- Turns with a telescope cradle's tilt shaft; it ends the travel at two rubber pads and works two limit switches just before them.
- Shaft: 38 mm, with a round-ended key 6 x 6 x 10 that stands 2.5 out. Heights from the bearing ring: the hub fills 0 to 12 and is clamped there by a 52 mm nut, 8 thick.
- Up to 6 it turns inside a fixed ring of 52 bore.
- Pads: 20 mm radially, centred at radius 48, heights 7 to 19. When the shaft is 3 degrees past either end of its 90 degree range, that end's pad has its face parallel to the key's centre line and 8 mm off it.
- Switch rollers: 4 mm across, inner edge at radius 26, heights 7 to 10.8. At the ends of the 90 degree range that end's roller is 15 degrees from the point opposite the key. They trip at 1 mm and bear 2.5.
- Load: 36 N m, or 750 N at a pad, with knocks.
- 12 a year.

The key's short flanks, 4 mm long and 2.5 high, carry about 190 MPa at 36 N m, with knocks, so I mill the arm from C45 steel rather than aluminium. The keyway is broached and the part zinc-plated.

The hub is 49 mm across, 1.5 clear of the fixed ring. Above the ring a 5 mm thick arm, 16 wide, reaches out to radius 58. At its root 750 N x 23.5 mm bends it with 83 MPa, well inside the steel's strength. From radius 38 outward it thickens to 12 mm, which covers the whole pad and stays clear of the nut.

Opposite the arm a lobe rises from the hub to radius 28. It lifts a roller by 1.6 mm at the middle of its flat top and by 2 mm at the corners: past the 1 mm trip and short of the 2.5 limit, however far the pad is crushed. Fillets of 4.5 mm join arm and lobe to the hub.

CAD program (FreeCAD, mm):

```python
"""Contact arm. Keyed to the tilt shaft, with the key toward +x; the bearing ring's face, height 0 of the brief, is at z = 238. Its lobe lifts a switch's roller by 2 at most, however far its finger crushes a pad."""

import math
import FreeCAD as App
import Part
from FreeCAD import Vector

LEAD_IN = 0.5


def polar(r, degrees):
    return r * math.cos(math.radians(degrees)), r * math.sin(math.radians(degrees))


def both(size, middle=0):
    return middle - size, middle + size


EL_W = 15  # 7008 and 6008
EL_SEAT = 208
EL_PAIR_END = EL_SEAT + 2 * EL_W
HUB_SEAT_D, HUB_END = 38, EL_PAIR_END + 12
KEY_W = 6
RING_END = EL_PAIR_END + 6
FINGER_W, FINGER_AT = 16, RING_END + 1
STOP_R = 48
PAD = (20, 12, 5)
CAM_BASE = (24.5, 21)
CAM_TOP = (28, 10)


def sink(z, d, depth):
    """A 90 degree cone, d across at the face."""
    return Part.makeCone(d / 2, d / 2 - depth, depth, Vector(0, 0, z))


def bore(z, d, depth):
    hole = Part.makeCylinder(d / 2, depth, Vector(0, 0, z))
    return hole.fuse(sink(z, d + 2 * LEAD_IN, LEAD_IN))


def block(xs, ys, zs):
    return Part.makeBox(xs[1] - xs[0], ys[1] - ys[0], zs[1] - zs[0], Vector(xs[0], ys[0], zs[0]))


KEYWAY_TOP = HUB_SEAT_D / 2 + 2.8
PADDLE_TOP = FINGER_AT + PAD[1]

hub = Part.makeCylinder(CAM_BASE[0], HUB_END - FINGER_AT, Vector(0, 0, FINGER_AT))
finger = block((0, STOP_R + PAD[0] / 2), both(FINGER_W / 2), (FINGER_AT, HUB_END))

points = [Vector(0, 0, FINGER_AT)]
for (r, angle), way in ((CAM_BASE, -1), (CAM_TOP, -1), (CAM_TOP, 1), (CAM_BASE, 1)):
    x, y = polar(r, 180 + way * angle)
    points.append(Vector(x, y, FINGER_AT))
lobe = Part.Face(Part.makePolygon(points + points[:1])).extrude(Vector(0, 0, HUB_END - FINGER_AT))

arm = hub.multiFuse([finger, lobe]).removeSplitter()
corners = [
    e for e in arm.Edges
    if e.BoundBox.ZLength > HUB_END - FINGER_AT - 0.01
    and abs(math.hypot(e.CenterOfMass.x, e.CenterOfMass.y) - CAM_BASE[0]) < 0.01
]
arm = arm.makeFillet(4.5, corners)

paddle = block(both(PAD[0] / 2, STOP_R), both(FINGER_W / 2), (HUB_END, PADDLE_TOP))
ring = Part.makeCylinder(CAM_BASE[0], FINGER_AT - EL_PAIR_END, Vector(0, 0, EL_PAIR_END))
arm = arm.multiFuse([paddle, ring]).removeSplitter()

arm = arm.cut(bore(EL_PAIR_END, HUB_SEAT_D, HUB_END - EL_PAIR_END))
arm = arm.cut(block((0, KEYWAY_TOP), both(KEY_W / 2), (EL_PAIR_END, HUB_END)))

result = arm
Part.show(result)
```
